In a ball nut, 3.175 mm balls run 2.5 turns round the screw and must be led back to the start. The origin is on the screw's axis, at the middle of those turns; x runs along the screw and z up.

The balls run on a 15.5 mm circle with a 10 mm lead. The nut has two upright holes, at x −12.85, y −7.75 and at x 12.85, y 7.75. Each is 4.5 mm in diameter down to z = 2.4 and 3.7 mm below. They open into a flat-floored pocket at z = 11, 33 mm along x by 25 mm, where a clamp will press from above. From each hole a slot in the floor, 5 mm wide and 3.3 mm deep, runs 5.5 mm towards the pocket's middle. A payload plate may lie at z = 25. The screw's lands are 15 mm in diameter.

Balls arrive from either end at about 1.5 m/s, in grease. 3,000 pieces a year.

The two holes lie 30 mm apart on a diagonal, so one tube with two bent legs joins them. I take 4.4 mm stainless tube with a 0.4 mm wall. It slips into the 4.5 mm holes, and its 3.6 mm bore leaves the balls 0.4 mm of play. The bends have a 6 mm centre-line radius, and the straight part rests on the pocket's floor, with its top at z = 15.4.

A plain leg down to z = 2.4 would run into the screw's lands, so its inner side is cut away up to z = 5.4. Only a tapered tongue is left, which dips into the groove and lifts the balls out. It narrows from 3.1 mm at its root to 1.3 mm. The ends are bevelled outside, so that the tongue can lie deep in the groove.

The tube is bent with long legs, which are then milled to length and notched, so springback doesn't shift the tongues.

The model, in FreeCAD:

```python
"""Return tube. Carries the screw's balls back across the nut; its origin lies on the screw's axis."""

import math
import FreeCAD as App
import Part
from FreeCAD import Vector

EDGE = 0.5
AXIS_Z = 25
LEAD = 10
BALL_CIRCLE_R = 7.75
LOADED_TURNS = 2.5
POCKET_Z = 36
TUBE_D, TUBE_WALL, TUBE_BEND_R = 4.4, 0.4, 6
LEG_SHIFT = 0.35  # the balls leave the groove along its lead angle
TIP_H, TIP_NOTCH_H, TIP_NOTCH_Y = 2.4, 5.4, 7.5  # from the screw's axis
TIP_LAND, TIP_BEVEL = 0.15, 30  # the ends are bevelled outside, so that the tongues lie deep in the groove
TONGUE_TIP, TONGUE_ROOT = (0, 1.3), (-0.9, 2.2)  # pick-up tongue's edges along the screw, from its leg's middle
HALF_CIRCUIT = LOADED_TURNS * LEAD / 2
LEG_X = HALF_CIRCUIT + LEG_SHIFT
TUBE_H = POCKET_Z + TUBE_D / 2 - AXIS_Z
UP = Vector(0, 0, 1)


def bend(corner, inward):
    """Start, middle and end of the bend between a leg and the top run."""
    middle = (inward - UP) * (TUBE_BEND_R * (1 - math.sqrt(0.5)))
    return corner - UP * TUBE_BEND_R, corner + middle, corner + inward * TUBE_BEND_R


start = Vector(-LEG_X, -BALL_CIRCLE_R, TIP_H)
end = Vector(LEG_X, BALL_CIRCLE_R, TIP_H)
across = (end - start).normalize()
a1, a2, a3 = bend(Vector(-LEG_X, -BALL_CIRCLE_R, TUBE_H), across)
b1, b2, b3 = bend(Vector(LEG_X, BALL_CIRCLE_R, TUBE_H), across * -1)
path = Part.Wire([
    Part.LineSegment(start, a1).toShape(),
    Part.Arc(a1, a2, a3).toShape(),
    Part.LineSegment(a3, b3).toShape(),
    Part.Arc(b3, b2, b1).toShape(),
    Part.LineSegment(b1, end).toShape(),
])


def sweep(radius):
    """Solid rod along the path."""
    return path.makePipeShell([Part.Wire(Part.makeCircle(radius, start))], True, False)


tube = sweep(TUBE_D / 2).cut(sweep(TUBE_D / 2 - TUBE_WALL))

# The ends clear the screw's lands, and a tapered tongue dips into its groove
land, outside = TUBE_D / 2 - TUBE_WALL + TIP_LAND, TUBE_D / 2


def prism_face(points, y):
    """Face across the screw's radius at y, from points (along the screw from the leg's middle, height)."""
    corners = [Vector(LEG_X + x, y, z) for x, z in points]
    return Part.Face(Part.makePolygon(corners + corners[:1]))


bevel = prism_face([(land, TIP_H), (outside + EDGE, TIP_H),
                    (outside + EDGE, TIP_H + (outside + EDGE - land) / math.tan(math.radians(TIP_BEVEL)))],
                   BALL_CIRCLE_R).revolve(Vector(LEG_X, BALL_CIRCLE_R, 0), UP, 360)
notch = Part.makeBox(2 * TUBE_D, TUBE_D, TIP_NOTCH_H, Vector(LEG_X - TUBE_D, TIP_NOTCH_Y - TUBE_D, 0))
tongue = prism_face([(x, TIP_H) for x in TONGUE_TIP] + [(x, TIP_NOTCH_H) for x in reversed(TONGUE_ROOT)],
                    TIP_NOTCH_Y).extrude(Vector(0, -TUBE_D, 0))
notch = notch.cut(tongue)

for angle in (0, 180):
    for cutter in (bevel, notch):
        tube = tube.cut(cutter.rotated(Vector(0, 0, 0), UP, angle))

result = tube.removeSplitter()
Part.show(result)
```
